- Stiffens the shallow cone roof of a projection shell, and covers the seams between its sheets so that no light gets in.
- Datum: the roof's axis; distances run down the slope, which is 3.4 degrees.
- Roof sheets: aluminium, 2 thick, meeting at radial seams 29 degrees apart and running from 60 to 1,520. The ribs lie on top.
- Extent: seven such sheets, 203 degrees in all, with a rib on each of their eight edges. The rim spans the same angle; behind, one flat sheet falls to the rear wall.
- Hub: a disc of 240 diameter, which lies on the ribs' inner ends.
- Rim: a flat ring under the sheets, from 1,495 to 1,555.
- Load: the roof's own weight at 1.5 g, about 4 kg for each rib with its share of sheet. Nobody stands on it.
- 32 a year.

Each rib is a straight length of 30 × 25 × 2 aluminium box section, sawn square. The 30 mm width covers a seam by 15 mm on each side.

The length runs from 90 to 1,520. At 90 the centre lines of neighbouring ribs are 45 mm apart, so 30 mm ribs still clear each other, and 30 mm of each lies under the hub. Below 58 they would overlap. The outer end stops with the sheet, over the rim's ring.

Ribs and hub alone don't make the roof dark at its middle. The sheets start at 60, the ribs at 90, and the hub lies 25 mm above the sheets, so without a cover light comes in under the hub, between the ribs, and through the eye. I therefore ask the designer of the roof sheets for a cover of 2 mm aluminium on top of them, 85 mm in radius, which the ribs clear by 5 mm, and cut off straight 20 mm behind the axis. The rear sheet falls at 16.5 degrees, so the flat cover stands 2.4 mm off it at that edge; at 30 mm it would be over 5 mm. The cover is laid in before the hub goes on, and tacked from below to the sheets' inner edges. After welding and painting, black sealant, put in from between the ribs, closes its edge and the last 5 mm of each seam. Its 80 g add less than 1% to the stress below.

As a rough check I give the ribs no help from the sheets, except under the hub, where the ribs stop and hub and sheets act as two flanges. Only the two outermost ribs on each side have another nearly opposite, so these four make two beams from rim to rim. Each beam carries its own weight, 115 N × 3,040 / 8 = 43,700 N mm, and at its middle half of what the four front ribs lay on the hub, 57.5 N × 3,040 / 4 = 43,700 N mm. Together 87,400 N mm, over 1,400 mm³, gives 62 MPa. 6063-T6 yields at about 170 MPa, but at only some 65 MPa beside a weld, so by this sum the margin there is thin. The true stress is lower, since most of the sheets' weight lies toward the rim and the sheets do help. The section is enough, and it welds to the sheets.

CAD program (build123d, mm):

```python
"""Roof rib."""

import math
from build123d import *

SHELL_IN = 1520
ROOF_RIB = (30, 25, 2)
ROOF_EYE = 90  # the ribs start here, 5 clear of the cover over the sheets' eye


def tan(a):
    return math.tan(math.radians(a))


def box_section(section):
    w, h, wall = section
    with BuildSketch(mode=Mode.PRIVATE) as tube:
        RectangleRounded(w, h, 2 * wall)
        RectangleRounded(w - 2 * wall, h - 2 * wall, wall, mode=Mode.SUBTRACT)
    return tube.sketch


def sawn(section, x0, x1, start=0, end=0):
    """A length of box section along x, its underside on z = 0; a mitre moves the cut along x by tan x y."""
    w, h = section[:2]
    with BuildPart() as bar:
        extrude(Plane((x0 - w, 0, h / 2), x_dir=(0, 1, 0), z_dir=(1, 0, 0)) * box_section(section), x1 - x0 + 2 * w, dir=(1, 0, 0))
        split(bisect_by=Plane((x0, 0, 0), z_dir=(1, -tan(start), 0)))
        split(bisect_by=Plane((x1, 0, 0), z_dir=(-1, tan(end), 0)))
    return bar.part


ROOF_RIB_X = (ROOF_EYE, SHELL_IN)

result = sawn(ROOF_RIB, *ROOF_RIB_X)
```
